Design the link between a glue robot's roll joint and its wrist; 300 a year. Distances run back from the wrist's bend axis, or sideways from the centreline.

- Root, at 423 mm: a 102 mm flange with a 70 × 3 mm spigot and four M5 threads at ±26 and ±30 mm. Roll torque peaks at 50 N m.
- Wrist: 72 mm wide, sweeping an 88 mm radius through ±145°.
- Bend drive, seated 46 mm to one side: 62 mm spigot, 79 mm flange, six M4 on 71 mm.
- Bearing sleeve, 46 mm to the other side: 40 mm spigot, 64 mm flange, four M4 on 53 mm.
- Two motors across the arm, 60 mm square and 91 mm long, at 280 and 200 mm, flanges 46 mm out on opposite sides. Their belts run outboard to the bend axis.
- Leads and two air hoses come in through the middle of the root. Each cheek takes an M5 purge nozzle at 104 mm, 34 mm above the centreline, and has a spare M4 hole for a hose clip at 110 mm, 39 mm above it, which a screw closes. An M4 earth terminal sits at 369 mm, on the bend drive's side.
- Zero marks: a 4 mm reamed hole for a gauge pin in the root's rim, and one under the sleeve's cheek at the bend axis.

The wrist carries 5 kg. Solvent vapour surrounds the link; its motors need clean, slightly pressurised air. Every kilogram loads the shoulder.

The link must be light, hollow and closed, so I cast it in A356. At 300 a year a sand mould with one core is cheaper than a die.

The front is a fork with a 76 mm gap, 2 mm clear of the wrist on each side. The gap runs 158 mm behind the bend axis, well beyond the 88 mm sweep. Each cheek is an 8 mm web with a 16 mm deep milled pocket outside it for the belt. The pocket's rim takes a cover on fifteen M4 screws.

In each side a 190 × 64 mm window takes in a motor and leaves it room to slide for belt tension. Walls are 4.5 mm round the core and 6 mm at the pocket rims, where they swell round each screw.

The 10 mm root web is screwed on from inside, so nothing sticks out at the joint. Four M5 at 5 kN hold 4 × 5 × 0.15 × 39.7 = 119 N m by friction, against 50. The driver reaches them through four tapped holes in the fork's root, which are then plugged to keep the air in.

The part in CadQuery (millimetres):

```python
"""Forearm. The origin lies on the roll axis, 520 behind the wrist's bend axis, which is at y = -520. x runs sideways, z up.
R, B and T are the roll, bend and twist axes."""

import math
import cadquery as cq

FOREARM_LENGTH = 520
WALL = 6
UPPER_WALL = 4.5  # of elbow and forearm
LEAD = 0.5
M4_PITCH = 0.7
M4_TAP_DRILL = 3.3


def outline(circles, grow=0):
    """The wire of a band laid anticlockwise round circles (x, y, r)."""
    circles = [(cq.Vector(x, y), r + grow) for x, y, r in circles]
    spans = []
    for (a, ra), (b, rb) in zip(circles, circles[1:] + circles[:1]):
        angle = math.atan2(b.y - a.y, b.x - a.x) - math.acos((ra - rb) / (b - a).Length)
        out = cq.Vector(math.cos(angle), math.sin(angle))
        spans.append((a + out * ra, b + out * rb))
    edges = []
    for (a, b), (c, _) in zip(spans, spans[1:] + spans[:1]):
        edges += [cq.Edge.makeLine(a, b), cq.Edge.makeTangentArc(b, b - a, c)]
    return cq.Wire.assembleEdges(edges)


def window(circles, wall, screws, boss, blend=5.5):
    """The opening inside a rim that swells round each screw."""
    discs = [cq.Face.makeFromWires(cq.Wire.makeCircle(boss, cq.Vector(*p), cq.Vector(0, 0, 1))) for p in screws]
    faces = cq.Face.makeFromWires(outline(circles, -wall)).cut(*discs).clean().Faces()
    rim = max(faces, key=lambda f: f.Area()).outerWire()
    return rim.offset2D(-blend)[0].offset2D(blend)[0]


def slab(wire, x0, x1):
    """A wire drawn in y and z, extruded from x0 to x1."""
    return cq.Workplane("YZ", origin=(x0, 0, 0)).placeSketch(cq.Sketch().face(wire)).extrude(x1 - x0)


def turned(points, plane, places=((0, 0),)):
    """A half section (radius, height) turned about the plane's normal, at each place on the plane."""
    body = cq.Workplane("XZ").polyline(points).close().revolve().val()
    return cq.Workplane(plane).pushPoints(list(places)).eachpoint(lambda loc: body.moved(loc), True)


def bored(d, points, x0, x1):
    """Plain holes at points (y, z), from x0 to x1."""
    return cq.Workplane("YZ", origin=(x0, 0, 0)).pushPoints(points).circle(d / 2).extrude(x1 - x0)


def zero_hole(plane):
    """One of a pair across a joint. The axis is at its zero when a gauge slides over a pin in each."""
    return turned([(0, 0), (0, -8 - 2 * math.tan(math.radians(31))), (2, -8), (2, 0)], plane)


ROLL_FLANGE = dict(d=102, pilot=70)
SIDE_OUTLINE = [(-189, 0, 54), (-546, 17, 32), (-546, -17, 32)]
FORK_GAP = 76
FORK_LENGTH = 220  # between the centres of the slot's ends
FORK_CENTRE = (0, -510, 0)
CHEEK_FLOOR = 46
CHEEK_FACE = 62
TWIN_SCREWS = [(-240, 46), (-225, 46)]
SIDE_POINTS = [(y, s * z) for y, z in ((-569, 25), (-490, 42), (-400, 43.5), (-295, 45), *TWIN_SCREWS, (-166, 40)) for s in (-1, 1)]
SIDE_POINTS.append((-571.5, 0))
ROOT_Y = -97
ROOT = cq.Plane((0, ROOT_Y, 0), (1, 0, 0), (0, 1, 0))
ROOT_WEB = dict(t=10, bore=64)
ROOT_POINTS = [(x, z) for z in (-30, 30) for x in (-26, 26)]
DRIVER_Y = -377
DRIVER_DEPTH = 20
LEDGE = 12
B_ZERO_BOSS = (-FOREARM_LENGTH, -42)  # the T cheek's wall swells round the zero hole
WAVE_UNIT_D = 62
SLEEVE_PILOT = 40

# skin
fork = (
    cq.Workplane("XY", origin=FORK_CENTRE)
    .workplane(offset=-60).slot2D(FORK_LENGTH + FORK_GAP + 2.2, FORK_GAP + 2.2, 90)
    .workplane(offset=60).slot2D(FORK_LENGTH + FORK_GAP, FORK_GAP, 90)
    .workplane(offset=60).slot2D(FORK_LENGTH + FORK_GAP + 2.2, FORK_GAP + 2.2, 90)
    .loft(ruled=True)
)
r = ROLL_FLANGE["d"] / 2
skin = (
    slab(outline(SIDE_OUTLINE), -CHEEK_FACE, CHEEK_FACE)
    .cut(fork)
    .union(turned([(0, 0), (r + 3 / 95, 0), (r + 1, -92), (0, -92)], ROOT))
)

# room
fork_wall = FORK_GAP + 2 * (UPPER_WALL + 1)
driver_bosses = turned(
    [(0, -DRIVER_DEPTH), (8.5, -DRIVER_DEPTH), (10, 5), (0, 5)],
    cq.Plane((0, DRIVER_Y, 0), (1, 0, 0), (0, -1, 0)),
    ROOT_POINTS,
)
motor_windows = cq.Workplane("XY", origin=(0, -260, 0)).box(2 * CHEEK_FACE, 190, 64).edges("|X").fillet(6)
throat = cq.Workplane("XY", origin=(0, ROOT_Y - 50, 0)).box(78, 50, 80).edges("|Y").fillet(25)
room = (
    slab(outline([SIDE_OUTLINE[0], (-372, 39, 12), (-372, -39, 12)], -UPPER_WALL), LEDGE - CHEEK_FLOOR, CHEEK_FLOOR - LEDGE)
    .cut(cq.Workplane("XY", origin=FORK_CENTRE).slot2D(FORK_LENGTH + fork_wall, fork_wall, 90).extrude(60, both=True))
    .cut(driver_bosses)
    .union(motor_windows)
    .union(throat)
)

# the root's pilot, bore and back face
pilot, bore, web = ROLL_FLANGE["pilot"] / 2, ROOT_WEB["bore"] / 2, -ROOT_WEB["t"]
root_bore = turned(
    [(0, 0), (pilot + LEAD, 0), (pilot, -LEAD), (pilot, -3.5), (bore, -3.5), (bore, web), (45, web), (45, web - 2),
     (r - UPPER_WALL, web - 2), (r - UPPER_WALL, -30), (37, -40), (0, -40)],
    ROOT,
)
part = (
    skin.cut(room)
    .cut(root_bore)
    .cut(cq.Workplane("XZ", origin=(0, ROOT_Y, 0)).pushPoints(ROOT_POINTS).circle(5.5 / 2).extrude(ROOT_WEB["t"]))
    .cut(cq.Workplane("XZ", origin=(0, DRIVER_Y, 0)).pushPoints(ROOT_POINTS).circle(8 / 2).extrude(-DRIVER_DEPTH))
)

# both cheeks: the B belt's, the T belt's
thread = math.ceil(12 - 5.6 + 1.5 * M4_PITCH)
depth = thread + 2.5 * M4_PITCH
drill = M4_TAP_DRILL / 2
side_screw = [(0, 0), (0, -depth - drill * math.tan(math.radians(20))), (drill, -depth), (drill, -thread), (2, -thread), (2, 0)]
fork_side = FORK_GAP / 2 - 1  # holes through a cheek end in the fork
for s, bosses, seat_d, motor_y, circle_d, count in (
    (1, [], WAVE_UNIT_D, -240, 71, 6),
    (-1, [B_ZERO_BOSS], SLEEVE_PILOT, -320, 53, 4),
):
    floor = s * CHEEK_FLOOR
    seat = turned(
        [(0, -9), (seat_d / 2, -9), (seat_d / 2, -LEAD), (seat_d / 2 + LEAD, 0), (0, 0)],
        cq.Plane((floor, -FOREARM_LENGTH, 0), (0, 1, 0), (s, 0, 0)),
    )
    seat_screws = (
        cq.Workplane("YZ", origin=(floor, -FOREARM_LENGTH, 0))
        .polarArray(circle_d / 2, 0, 360, count)
        .circle(4 / 2)
        .extrude(s * fork_side - floor)
    )
    part = (
        part.cut(slab(window(SIDE_OUTLINE, WALL, [*SIDE_POINTS, *bosses], 5.5), floor, s * CHEEK_FACE))
        .cut(seat)
        .cut(seat_screws)
        .cut(turned(side_screw, cq.Plane((s * CHEEK_FACE, 0, 0), (0, 1, 0), (s, 0, 0)), SIDE_POINTS))
        .cut(bored(5, [(motor_y - 14, -37.5), (motor_y - 14, 37.5)], floor, s * (CHEEK_FLOOR - LEDGE)))
        .cut(bored(5, [(-416, 34)], floor, s * fork_side))  # nozzle stud
        .cut(bored(4, [(-410, 39)], floor, s * fork_side))
    )

result = (
    part.cut(bored(4, [(-151, 0)], CHEEK_FLOOR, CHEEK_FLOOR - 7))  # bond screw
    .cut(zero_hole(cq.Plane((-r - 0.2 - LEAD, ROOT_Y - ROOT_WEB["t"] / 2, 0), (0, -1, 0), (-1, 0, 0))))
    .cut(zero_hole(cq.Plane((-44, -FOREARM_LENGTH, -49.5 - LEAD), (1, 0, 0), (0, 0, -1))))
)
```
